Packs of concrete blocks are lifted by friction alone, between faced rails. This part is the facing that touches the blocks. Datum: the middle of its backing strip's front face.

- Backing: a steel strip, 420 x 96 mm, which carries the part permanently.
- Three M8 button-head screws hold the strip from the front, at the middle and 160 mm either side. Their heads are 14 mm across and 4.4 mm high. They must never touch a block, and a hex key must reach them.
- The gripping face stands 20 mm off the strip.
- Load: up to 24 kN square to the face, with 4.9 kN of weight along it.
- Friction of about 0.6 on dry concrete; loose grit must not hold the face off the block.
- Rough edges, rain, -20 to 40 °C; 400 a year.

Natural rubber grips concrete well, resists tearing on rough edges and stays supple at -20 °C. I take 65 Shore A. At 400 a year a simple compression mould pays, and it bonds the rubber to its strip in the same step.

The block is 418 x 94 mm at the strip, 1 mm inside its edge all round, which gives the mould a clean line to shut on. The sides draft by 8°, so it releases easily and the edges are backed by more rubber than they show.

Two grooves run the whole length, 66 mm apart, 6 mm wide and 3 mm deep, and take up grit. Three holes widen from 18 to 20 mm and leave the screw heads more than 15 mm below the face.

About 30,600 mm² of face remains. It presses with 24,000 / 30,600 = 0.78 MPa, and the weight shears the bond at only about 0.13 MPa.

The model, in build123d:

```python
"""Long rubber."""

from build123d import *

RUBBER_T, RUBBER_DRAFT, RUBBER_HOLE, GROOVE_DEEP, GROOVE_PITCH = 20, 8, 18, 3, 66
STRIP_H = 96
LONG_L = 420
LONG_PITCH = 160
FOOT = (Align.CENTER, Align.CENTER, Align.MIN)
CUT = Mode.SUBTRACT
LONG_HOLES = [-LONG_PITCH, 0, LONG_PITCH]
length = LONG_L
thickness = RUBBER_T
holes = LONG_HOLES

with BuildPart() as rubber:
    with BuildSketch():
        RectangleRounded(length - 2, STRIP_H - 2, 6)
    extrude(amount=thickness, taper=RUBBER_DRAFT)
    with BuildSketch(Plane.YZ):
        with Locations((-GROOVE_PITCH / 2, thickness), (GROOVE_PITCH / 2, thickness)):
            Circle(GROOVE_DEEP)
    extrude(amount=length, both=True, mode=CUT)
    with Locations(*[(x, 0) for x in holes]):
        Cone(RUBBER_HOLE / 2, RUBBER_HOLE / 2 + 1, thickness, align=FOOT, mode=CUT)

result = rubber.part
```
